The open top of a robot's welded chassis must be closed against water and mud before the upper hull is screwed down on it. Datum: the middle of the opening; x across, y along.

- The chassis side walls are 12 mm thick, 330 mm over their outer faces, and 778 mm long at the top.
- Two end walls of 3 mm sheet join them, level with their tops; their outer faces are at y = ±384.
- M6 threads in the walls' top edges: x = ±159, y = ±215 and ±368.
- The hull stands on two rails, 30 mm wide, right above the side walls. Its weight and screw load pass through this part.
- Two channels, welded lengthwise under the hull's 6 mm floor, also lie on this part, at x = ±88 to ±138. They reach past both end walls.
- Motor cables rise through a round duct at (0, 25), 72 mm inside and 80 mm outside, whose end rests on this part.
- The cables must not touch a sharp edge.
- The joints are bedded in sealant.
- 50 a year.

The hull's weight goes straight down from rail to wall, so this part is only squeezed there and carries next to nothing between. The channels touch it too, but the hull's floor is twice as thick and so eight times as stiff, and takes nearly all of their load to the rails. A flat sheet is enough: 3 mm 6061, 330 × 778 mm, laser-cut with no folds. It weighs about 2 kg.

It ends flush with the side walls and has corners of 2 mm radius. Eight 6.6 mm holes let the hull's own M6 screws pass, so the lid needs no fasteners of its own. Between those screws the rails press it down on the sealant along the whole wall. On the end walls the two channels hold it down.

The cable hole is 77 mm. That keeps its cut edge 2.5 mm behind the duct's bore, away from the cables, and still leaves a ring 1.5 mm wide for the duct to sit on in its sealant. But the hole's lower edge lies 3 mm below the duct's end, so a cable that comes in from the side flatter than 50° would still touch it, and a laser leaves it sharp. That edge is therefore rounded to 1 mm with a hand router. The lid would also fit upside down, so the fitter lays it with the round downward.

A steeper cable bears on the lower edge of the duct's bore instead. The duct's designer is asked to round that edge to 1 mm too, which leaves the 1.5 mm ring whole.

The model, in FreeCAD:

```python
"""Chassis lid."""

import FreeCAD as App
import Part
from FreeCAD import Vector

SIDE_X = 153
SIDE_T = 12
CHASSIS_END = 389
LID_T = 3
DUCT_BORE = 72
DUCT_AT = (0, 25)
EDGE_R = 1
CLEAR = {3: 3.4, 4: 4.5, 5: 5.5, 6: 6.6, 8: 9, 10: 11, 12: 13.5}


def corners(a, b):
    return [(a, b), (-a, b), (-a, -b), (a, -b)]


BODY_BOLTS = corners(SIDE_X + SIDE_T / 2, 215) + corners(SIDE_X + SIDE_T / 2, 368)


def block(w, h, z0, z1, r):
    box = Part.makeBox(w, h, z1 - z0, Vector(-w / 2, -h / 2, z0))
    upright = [e for e in box.Edges if abs(e.CenterOfMass.z - (z0 + z1) / 2) < 1e-4]
    return box.makeFillet(r, upright)


def drill(shape, places, d, depth):
    return shape.cut([Part.makeCylinder(d / 2, depth, Vector(x, y, 0)) for x, y in places])


def clear(shape, places, d, depth):
    return drill(shape, places, CLEAR[d], depth)


p = block(2 * (SIDE_X + SIDE_T), 2 * CHASSIS_END, 0, LID_T, r=2)
p = clear(p, BODY_BOLTS, 6, LID_T)
p = drill(p, [DUCT_AT], DUCT_BORE + 5, LID_T)
duct_edge = [
    e for e in p.Edges
    if isinstance(e.Curve, Part.Circle)
    and e.Curve.Radius > DUCT_BORE / 2
    and e.CenterOfMass.z < LID_T / 2
]
p = p.makeFillet(EDGE_R, duct_edge)  # the cables bend over this edge; it faces down

result = p
Part.show(result)
```
